Two copper bars share out the battery current of a drone's lift motors: 44.4 V, 140 A steady and 440 A for seconds. They need an insulating base on a plywood bulkhead. All positions are from the base's middle, x across and y upright to it.

1. Each bar is 44 × 24 × 4 mm and reaches from x = 4 to 48, one to each side.
2. Tapping screws fix a bar at x = 11 and 38, y = −7.
3. M4 screws in the bar at x = 11 and 23, y = 4, stick out 2.8 mm behind it. So does an M3 at x = 24.5, y = −7, by about 1.2 mm.
4. An M6 bolt at x = 38, y = 4 clamps the main cable's lug. Its nut, 10 mm across flats and 5.2 high, sits behind the bar out of a spanner's reach.
5. Lugs rise 11.2 mm above the bars. Most point up, with bare barrels from y = 14 to as far as y = 31. A flat cover must clear them, on two screws at x = 0, y = ±8.
6. A dropped tool must not bridge the poles. 100 a year.

The base must insulate, hold two nuts and keep the poles apart. I print it in PA12: the pockets need no tooling, and 100 a year would not pay for a mould. Its flat back is bonded to the bulkhead.

The block is 100 × 28 × 12 mm. Hexagonal pockets, 10.2 mm across flats and 5.3 deep, keep the M6 nuts from turning. As each nut lies directly behind its bar, the bolt clamps only metal. Nylon in that joint would creep, and the contact would loosen and heat up.

Blind holes 8 mm deep give the M4 and M6 ends room, and 4 mm ones the M3. They stop inside the block, so no screw reaches the wood.

A wall 7 mm thick stands between the bars, with 0.5 mm to each. It is 28 mm high: the bars' tops lie at 16, the lugs reach 27.2, and the cover on the wall just clears them. Pilot holes of 2.3 mm take the tapping screws.

The wall alone would not meet point 6: it ends at y = 14, and above it the bare barrels of the two poles stand up to 17 mm further, only 14 mm apart at the nearest. A tool dropped behind the cover could bridge them. So I ask the cables' designer for a heat-shrink sleeve on every lug's barrel, from its root to 10 mm over the cable's insulation, at most 0.6 mm thick and shrunk on before the battery is connected. The tallest lugs then reach 27.8, still under the cover at 28. What stays bare lies below y = 14, where the wall stands between the poles.

The model, in OpenSCAD:

```openscad
// Bus base.

$fn = 96;

BUS_BASE = [100, 28, 12];
BUS_WALL = [7, 28];
BAR_TAPS = [11, 23];
BAR_STUD = 38;
LUG_ROW = 4;
FIXING_ROW = -7;
SENSE_TAP = (BAR_TAPS[0] + BAR_STUD) / 2;  // the M3 screw, midway between a bar's fixings
SIDES = [-1, 1];
BAR_FIXINGS = [for (x = [BAR_TAPS[0], BAR_STUD]) [x, FIXING_ROW]];
COVER_SCREWS = [for (s = SIDES) [0, s * (BUS_BASE[1] / 2 - 6)]];
eps = 0.01;

// A blind hole, down from z = 0
module hole(r, depth) {
    translate([0, 0, -depth])
        cylinder(r = r, h = depth + eps);
}

module body() {
    linear_extrude(BUS_BASE[2])
        offset(r = 3)
            square([BUS_BASE[0] - 6, BUS_BASE[1] - 6], center = true);
    translate([-BUS_WALL[0] / 2, -BUS_BASE[1] / 2, 0])
        cube([BUS_WALL[0], BUS_BASE[1], BUS_WALL[1]]);
}

difference() {
    body();

    for (s = SIDES, p = BAR_FIXINGS)
        translate([s * p[0], p[1], BUS_BASE[2]])
            hole(1.15, 9);
    for (p = COVER_SCREWS)
        translate([p[0], p[1], BUS_WALL[1]])
            hole(1.15, 9);

    for (s = SIDES, x = [each BAR_TAPS, BAR_STUD])
        translate([s * x, LUG_ROW, BUS_BASE[2]])
            hole(3.3, 8);

    for (s = SIDES)
        translate([s * SENSE_TAP, FIXING_ROW, BUS_BASE[2]])
            hole(2, 4);

    for (s = SIDES)
        translate([s * BAR_STUD, LUG_ROW, BUS_BASE[2]])
            hole(5.1 / cos(30), 5.3, $fn = 6);  // holds an M6 nut, ISO 4032
}
```
